Last gear and output shaft of a servo. Datum: lower end, on the axis.

- Lower bearing 6 × 13 × 3.5 from z 0, its inner ring on a fixed post.
- Upper bearing 6 × 12 × 3 from z 9.8, fixed outside; O-ring 6 × 1 above it.
- Arm: 25-tooth spline, 5.9 diameter, full teeth from z 16 to 18.9, end at z 19.2; M3 screw, 6 deep.
- Pinion: 11 teeth, module 0.5, 20°, shift +0.5, 11.25 away, z 2.05 to 6.89; ratio 3.09:1. On its axis a 14.8 wheel, z 6.89 to 9.29.
- Sensor fork, pressed in from below: head 4.18 × 2.6, top at z 9.1. It grips a 3 mm shaft that reaches z 6.4.
- Fixed stops: faces 2.7 from the axis on the pinion's side, 5.9 to 7 out, z 6.9 to 9.8; they must act at ±105°.
- Chamber 18 diameter, ceiling z 9.8.
- 3.5 N·m at stall, 140 N sideways at the arm.
- 20,000 a year.

Spline, teeth, stop lug and a blind rectangular socket in one piece would take many cutting operations. At 20,000 a year a metal injection mould forms them together. Moulded teeth aren't accurate enough, so a hob skims them. Teeth and lug are case-hardened, the bearing seats ground, the M3 thread left soft, and the piece nickel plated.

The 34 teeth measure 17.5 over the tips, 0.25 clear of the chamber. A 14.8 skirt under them holds the lower bearing, which puts the bearings 9.55 apart. The shaft's shoulder is 7 across, because the neighbouring wheel comes within 3.85 of the axis. It stops 0.15 below the upper bearing, so the balls aren't clamped.

The lug's flanks are angled to lie flat on the stops at 105°. The socket is 4.1 × 3.2: tight on the fork's head, wide enough for the 3 mm shaft. At the spline's root, round the M3 hole, stall torque gives about 135 MPa of shear.

CAD program (build123d, mm):

```python
"""Output gear."""

import math
from build123d import *

LEAD_IN = 0.3
EDGE = 0.1
STAGE_1 = (0.3, 9, 51)
STAGE_2 = (0.3, 13, 47)
STAGE_4 = (0.5, 11, 34)
PRESSURE_ANGLE, SHIFT, THINNING, TOPPING, ROOT_ROUNDING = 20, 0.5, 0.01, 0.1, 0.15  # pinions +SHIFT and topped, wheels -SHIFT
OUTPUT_FACE = 4.5


def pinion_of(stage):
    return stage[0], stage[1], SHIFT


def wheel_of(stage):
    return stage[0], stage[2], -SHIFT


def thinning_of(gear):
    """Half a mesh's backlash; more in the two fast meshes, where the wheels' anodising and the motor's seat take some."""
    return {wheel_of(STAGE_1): 6 * THINNING, pinion_of(STAGE_2): 4 * THINNING}.get(gear, THINNING)


def tip_d(module, count, shift):
    return module * (count + 2 + 2 * shift - 2 * TOPPING * (shift > 0))


CEILING_Z = 37
OUTPUT_Z = 27.2
OUTPUT_TEETH_Z = 29.2
STOP_ANGLE, STOP_FACE, LUG_FROM, LUG_TO, LUG_Z = 105, 2.7, 4.4, 7, 36.7  # STOP_FACE: from the output's axis; LUG_FROM, LUG_TO: along that face
SHAFT_D, SHAFT_PLAY, SHAFT_SHOULDER_D, SHAFT_Z = 6, 0.01, 7, 46.4
SPLINE_D, SPLINE_ROOT_D, SPLINE_TEETH, SPLINE_L, SPLINE_RUN_OUT, SPLINE_CHAMFER, SPLINE_GAP, SPLINE_FLOOR = 5.9, 5.3, 25, 3.9, 0.7, 0.3, 0.56, 0.1
ARM_THREAD, ARM_THREAD_L, ARM_DRILL_L, ARM_SINK_D = 3, 6, 7.5, 3.6  # depths
LOWER_BEARING = (6, 13, 3.5)
BEARING_PRESS, SHAFT_FLOAT = 0.01, 0.15  # the bearings' C3 clearance takes the press; the float keeps the case screws' force off the balls
SKIRT_D, WEB_T, HOLLOW_D, DRAFT = 14.8, 1.2, 11.8, 0.25  # a skirt under the teeth holds the lower bearing, 9.55 from the upper
WEB_Z = OUTPUT_TEETH_Z + OUTPUT_FACE - WEB_T
SOCKET_L, SOCKET_W, SOCKET_R, SOCKET_Z = 4.1, 3.2, 0.3, 36.3
ON_BASE = (Align.CENTER, Align.CENTER, Align.MIN)


def level(z, base=0):
    """The plane at height z, in a piece whose origin lies at height base."""
    return Plane.XY.offset(z - base)


def polar(radius, radians):
    return radius * math.cos(radians), radius * math.sin(radians)


def teeth(module, count, shift, tight=0, across=None):
    """Involute teeth, the first on +x; across: their tips are turned down to that diameter; tight: they are that much thinner."""
    angle, pitch, thinning = math.radians(PRESSURE_ANGLE), module * count / 2, thinning_of((module, count, shift)) + tight
    base, root, tip = pitch * math.cos(angle), pitch + module * (shift - 1.25), (across or tip_d(module, count, shift)) / 2

    def half(radius):
        roll = math.acos(min(base / radius, 1))
        return (math.pi / 2 + 2 * shift * math.tan(angle) - thinning / module) / count + math.tan(angle) - angle - math.tan(roll) + roll

    heel = root + ROOT_ROUNDING * module
    foot = max(heel, base)
    radii = [heel] * (heel < base) + [foot + (tip - foot) * k / 4 for k in range(5)]
    step = math.tau / count
    with BuildSketch() as outline:
        with BuildLine():
            for k in range(count):
                rising, falling = ([polar(r, k * step + way * half(r)) for r in radii] for way in (-1, 1))
                for flank in (rising, falling):
                    Spline(flank[-5:])
                    if heel < base:
                        Line(flank[:2])
                ThreePointArc(rising[-1], polar(tip, k * step), falling[-1])
                ThreePointArc(falling[0], polar(root, (k + 0.5) * step), polar(heel, (k + 1) * step - half(heel)))
        make_face()
    return outline.sketch


def spline_outline():
    """The spline's section, its teeth run out to the journal's diameter."""
    with BuildSketch() as outline:
        Circle(SHAFT_D / 2)
        with PolarLocations(0, SPLINE_TEETH, 180 / SPLINE_TEETH):
            flare = SPLINE_FLOOR + (SPLINE_GAP - SPLINE_FLOOR) * (SHAFT_D - SPLINE_ROOT_D) / (SPLINE_D - SPLINE_ROOT_D)
            Polygon((SPLINE_ROOT_D / 2, SPLINE_FLOOR / 2), (SPLINE_ROOT_D / 2, -SPLINE_FLOOR / 2), (SHAFT_D / 2, -flare / 2), (SHAFT_D / 2, flare / 2), align=None, mode=Mode.SUBTRACT)
    return outline.sketch


def lug_outline():
    """The stop lug, on +x at neutral; each flank lies along its shoulder when the gear has turned by STOP_ANGLE."""
    cos, sin = polar(1, math.radians(180 - STOP_ANGLE))
    flank = [(STOP_FACE * cos + along * sin, STOP_FACE * sin - along * cos) for along in (LUG_TO, LUG_FROM)]
    with BuildSketch() as outline:
        Polygon(*flank, *[(x, -y) for x, y in reversed(flank)], align=None)
    return outline.sketch


def socket_outline():
    with BuildSketch() as outline:
        RectangleRounded(SOCKET_L, SOCKET_W, SOCKET_R)
    return outline.sketch


base, length, journal = OUTPUT_Z, SHAFT_Z - OUTPUT_Z, (SHAFT_D - SHAFT_PLAY) / 2
shoulder, slope = CEILING_Z - SHAFT_FLOAT - base, math.tan(math.radians(DRAFT))
with BuildPart() as spline:
    with Locations((0, 0, length - SPLINE_L)):
        Cone(SPLINE_D / 2, SPLINE_D / 2 - slope * SPLINE_L, SPLINE_L, align=ON_BASE)
    chamfer(spline.edges().sort_by(Axis.Z)[-1], SPLINE_CHAMFER)
    with BuildSketch(level(SHAFT_Z - SPLINE_L, base)):
        add(spline_outline())
    extrude(amount=SPLINE_L, taper=DRAFT, mode=Mode.INTERSECT)
    with Locations((0, 0, length - SPLINE_L)):  # the grooves run out into the journal
        Cone(journal, SPLINE_ROOT_D / 2 - EDGE / 2, SPLINE_RUN_OUT, align=ON_BASE)
with BuildPart() as gear:
    Cylinder(SKIRT_D / 2, OUTPUT_TEETH_Z - base, align=ON_BASE)
    for outline, top in ((teeth(*wheel_of(STAGE_4)), OUTPUT_TEETH_Z + OUTPUT_FACE), (lug_outline(), LUG_Z)):
        with BuildSketch(level(OUTPUT_TEETH_Z, base)):
            add(outline)
        extrude(amount=top - OUTPUT_TEETH_Z)
    Cone(SHAFT_SHOULDER_D / 2 + slope * shoulder, SHAFT_SHOULDER_D / 2, shoulder, align=ON_BASE)
    Cylinder(journal, length - SPLINE_L, align=ON_BASE)
    add(spline.part)
    with Locations((0, 0, length)):
        CounterSinkHole(ARM_THREAD / 2, ARM_SINK_D / 2, ARM_THREAD_L, 90)
        Hole(ARM_THREAD / 2 - 0.25, ARM_DRILL_L)
    # the bearing's seat, the hollow under the web and the coupler's socket
    bore = (LOWER_BEARING[1] - BEARING_PRESS) / 2
    Cylinder(bore, LOWER_BEARING[2], align=ON_BASE, mode=Mode.SUBTRACT)
    Cone(bore + LEAD_IN, bore, LEAD_IN, align=ON_BASE, mode=Mode.SUBTRACT)
    Cylinder(HOLLOW_D / 2, WEB_Z - base, align=ON_BASE, mode=Mode.SUBTRACT)
    extrude(socket_outline(), amount=SOCKET_Z - base, mode=Mode.SUBTRACT)

result = gear.part
```
